Moving table of a ball-screw slide: it joins guide block, ball nut and the user's tool.

- Datum: machine bed z = 0, screw plane x = 0, table middle y = 0.
- Guide block: 27 wide, top at z 18.5, M3 threads 3.5 deep on a 20 square; its side at x −13.5 is its reference.
- Ball nut: axis z 28, body Ø14 × 18, flange on the face at y 22, M3 screws at x ±10.5. It must centre itself on the 8 mm screw before tightening.
- The other end, y −22, meets a bumper, with up to 700 N in a crash.
- Body: inside width 28.6 up to z 14, 36.6 from there to z 28 and 34.4 from z 30.5; an 18 wide slot from z 39.6 to 42.
- A steel strip, 23.5 wide, arches through the table to z 48.7, over two guides 11 × 12 at y ±13.5, feet at z 40.8.
- A cover's four tabs hook under edges at z 44, y ±15.
- Tool face z 51: M4 at (±16, ±10), entering 6; 3 mm dowels at (±16, 0).
- Load: 150 N along y at the tool face; 6 kg. 1,500 a year.

Seen along the travel the table is one profile: a 28 mm carrier, a 17 mm stem through the slot with 0.5 mm to spare each side, and wings outside. I slice it from a 6061 extrusion and mill the rest.

Two pads, 7.4 mm wide and 30 mm long, carry the tool and leave the middle open for the strip. The deck between them is at z 46. The block's screws sink through it to z 35.5, well under the strip.

The wings are thinnest at those holes: 3.3 mm thick over about 17 mm net. Half of a centred payload, 30 N at 6 mm, gives about 6 MPa there, which leaves ample room for a tool that overhangs.

A shoulder 3 mm deep presses against the block's reference side. It is cut in one set-up with the block seat and flange seat, so the nut sits square to the rail. The nut's bore is 14.4 mm, for float. Tool threads are blind and leave a 1.2 mm floor.

The part in build123d (millimetres):

```python
"""Table."""

from collections import namedtuple
from build123d import *

SCREW_Z = 28
LEAD_IN = 0.3
Holes = namedtuple("Holes", "name at into kind d depth through head flat", defaults=(False, None, False))
PITCH = {2.5: 0.45, 3: 0.5, 4: 0.7}
CLEAR = {2.5: 2.9, 3: 3.4, 4: 4.5}
RUN_OUT, FLAT_RUN_OUT = 1.3, 1.1  # a blind hole is drilled so much deeper than its thread or seat
UP = (0, 0, 1)
DOWN = (0, 0, -1)
BACK = (0, 1, 0)
FRONT = (0, -1, 0)
SIDES = (1, -1)
RAIL_Z = 5.5
BLOCK_W = 27
GUIDE_H = 13
BLOCK_HOLES = [(10 * a, 10 * b) for a in SIDES for b in SIDES]
USER_THREAD = 6  # the user's M4 screws enter the table so far at most; the holes are blind, so none reaches the body under the wings
TABLE_W = 41
TABLE_Z = 51
PAD_L, PAD_W, PAD_ROW, PAD_PITCH = 30, 7.4, 16, 20
PAD_IN = TABLE_W / 2 - PAD_W
WING_Z, DECK_Z = 42.7, 46
TABLE_FOOT = RAIL_Z + GUIDE_H
CARRIER_L, CARRIER_HALF, CARRIER_TOP, STEM_HALF, STEM_TOP = 44, 14, 35.5, 8.5, 42.3
DATUM_W, DATUM_H = 2.5, 3  # a shoulder squares the table to the block's reference side, the same side as the rail's
CATCH_Z, CATCH_DEEP = 44, 0.7  # rebate for the cover's snap tabs
SHOE_W = 11
SHOE_L = 12
SHOE_Y = 13.5
SHOE_Z = 40.8
SHOE_CORNERS = (5, 2.5, 2.5, 2.5)  # one wide corner keys a guide in its pocket
GATE_WAY = 4.8  # a notch in each pocket's outer end clears the stub of the guide's gate
USER_DOWEL = 5  # reamed so deep; the tool's dowels stop at the edge of the narrower pilot hole below
TABLE_TAPS = Holes("table", [(PAD_ROW * a, PAD_PITCH / 2 * b, TABLE_Z) for a in SIDES for b in SIDES], DOWN, "tap", 4, USER_THREAD, flat=True)
TABLE_DOWELS = Holes("dowel", [(PAD_ROW * s, 0, TABLE_Z) for s in SIDES], DOWN, "ream", 3, USER_DOWEL)
TABLE_BOLTS = Holes("block screw", [(x, y, DECK_Z) for x, y in BLOCK_HOLES], DOWN, "drill", CLEAR[3], DECK_Z - TABLE_FOOT, True, (6, DECK_Z - CARRIER_TOP))
NUT_D = 14
NUT_L = 18
NUT_PCD = 21
NUT_BORE, NUT_BORE_L, SCREW_WAY = NUT_D + 0.4, NUT_L + 1, 9
TABLE_NUT = Holes("nut", [(NUT_PCD / 2 * s, CARRIER_L / 2, SCREW_Z) for s in SIDES], FRONT, "tap", 3, 7)


def across(y):
    """The section plane at y, with sketch axes x and z."""
    return Plane.XZ.offset(-y)


def both(half):
    """A symmetric outline from its right half."""
    return half + [(-p[0], *p[1:]) for p in reversed(half)]


def oblong(x, y, w, h, r):
    """r: one radius, or a list of four."""
    radii = r if isinstance(r, list) else [r] * 4
    return [(x + a * w / 2, y + b * h / 2, r) for (a, b), r in zip(((1, -1), (1, 1), (-1, 1), (-1, -1)), radii)]


def outline(points, plane=Plane.XY):
    """A sketch through corners (u, v) or (u, v, radius)."""
    if sum(a[0] * b[1] - b[0] * a[1] for a, b in zip(points, points[1:] + points[:1])) < 0:
        points = points[::-1]
    with BuildSketch(plane) as s:
        Polygon(*[p[:2] for p in points], align=None)
        for u, v, r in (p for p in points if len(p) > 2 and p[2]):
            fillet(s.vertices().sort_by_distance((u, v, 0))[0], r)
    return s.sketch


def prism(points, y0, y1, mode=Mode.ADD):
    extrude(outline(points, across(y0)), y1 - y0, dir=BACK, mode=mode)


def turned(points, plane=Plane.XY, mode=Mode.ADD):
    """Revolves corners (radius, height) about the plane's normal."""
    side = Plane(plane.origin, x_dir=plane.x_dir, z_dir=-plane.y_dir)
    revolve(outline(points, side), Axis(plane.origin, plane.z_dir), mode=mode)


def seat(d, depth, at, into, lead=LEAD_IN):
    """A flat-bottomed bore with a lead-in."""
    turned([(0, 0), (d / 2 + lead, 0), (d / 2, lead), (d / 2, depth), (0, depth)], Plane(at, z_dir=into), Mode.SUBTRACT)


def pilot(h):
    """The drill that goes before the tap or reamer."""
    return h.d - PITCH[h.d] if h.kind == "tap" else round(h.d - 0.2, 1) if h.kind == "ream" else h.d


def mouth(h):
    """The diameter of a hole's countersink or lead-in."""
    return h.head[0] if h.head else h.d + 0.4


def drill(*sets):
    for h in sets:
        r, top, core = h.d / 2, mouth(h) / 2, pilot(h) / 2
        start = [(top, h.head[1]), (r, h.head[1])] if h.head and h.head[1] else [(r, top - r)]
        floor, point = (h.depth + FLAT_RUN_OUT, 0) if h.flat else (h.depth + RUN_OUT, 0.6 * core)
        end = [(0, h.depth)] if h.through else [(core, h.depth), (core, floor), (0, floor + point)]
        for at in h.at:
            turned([(0, 0), (top, 0), *start, (r, h.depth), *end], Plane(at, z_dir=h.into), Mode.SUBTRACT)


def slab(x, y, w, h, z0, z1, r=0, mode=Mode.ADD):
    extrude(outline(oblong(x, y, w, h, r), Plane.XY.offset(z0)), z1 - z0, dir=UP, mode=mode)


def table_section(stock=0):
    body = both([(CARRIER_HALF, TABLE_FOOT - stock), (CARRIER_HALF, CARRIER_TOP + 0.3, 0.5), (STEM_HALF, CARRIER_TOP + 0.3, 1), (STEM_HALF, WING_Z, 0.5),
                 (TABLE_W / 2, WING_Z, 0.4), (TABLE_W / 2, TABLE_Z + stock), (PAD_IN - stock, TABLE_Z + stock), (PAD_IN - stock, DECK_Z + stock)])
    face, back, low, lead = stock - BLOCK_W / 2, -BLOCK_W / 2 - DATUM_W, TABLE_FOOT - DATUM_H - stock, 0.5 + 2 * stock
    shoulder = [(-CARRIER_HALF, TABLE_FOOT + 4, 1), (back, TABLE_FOOT + 2, 1), (back, low), (face - lead, low), (face, low + lead), (face, TABLE_FOOT - stock)]
    return body[:-1] + shoulder


def shoe_pocket(side):
    return [(x * side, y * side, r) for x, y, r in oblong(0, SHOE_Y, SHOE_W + 0.2, SHOE_L + 0.2, [r + 0.1 for r in SHOE_CORNERS])]


wide, end = TABLE_W + 2, (CARRIER_L - PAD_L) / 2
with BuildPart() as p:
    prism(table_section(), -CARRIER_L / 2, CARRIER_L / 2)
    for s in SIDES:
        slab(0, (PAD_L + end) / 2 * s, wide, end, STEM_TOP, TABLE_Z, mode=Mode.SUBTRACT)
        slab(0, PAD_L / 2 * s, wide, 2 * CATCH_DEEP, STEM_TOP, CATCH_Z, mode=Mode.SUBTRACT)
        extrude(outline(shoe_pocket(s), Plane.XY.offset(SHOE_Z)), TABLE_Z - SHOE_Z, mode=Mode.SUBTRACT)
        slab(0, (PAD_L + end) / 2 * s, GATE_WAY, end, SHOE_Z, STEM_TOP, mode=Mode.SUBTRACT)
    seat(NUT_BORE, NUT_BORE_L, (0, CARRIER_L / 2, SCREW_Z), FRONT)  # the nut centres on the screw before it is tightened
    seat(SCREW_WAY, CARRIER_L, (0, -CARRIER_L / 2, SCREW_Z), BACK)
    drill(TABLE_TAPS, TABLE_DOWELS, TABLE_BOLTS, TABLE_NUT)

result = p.part
```
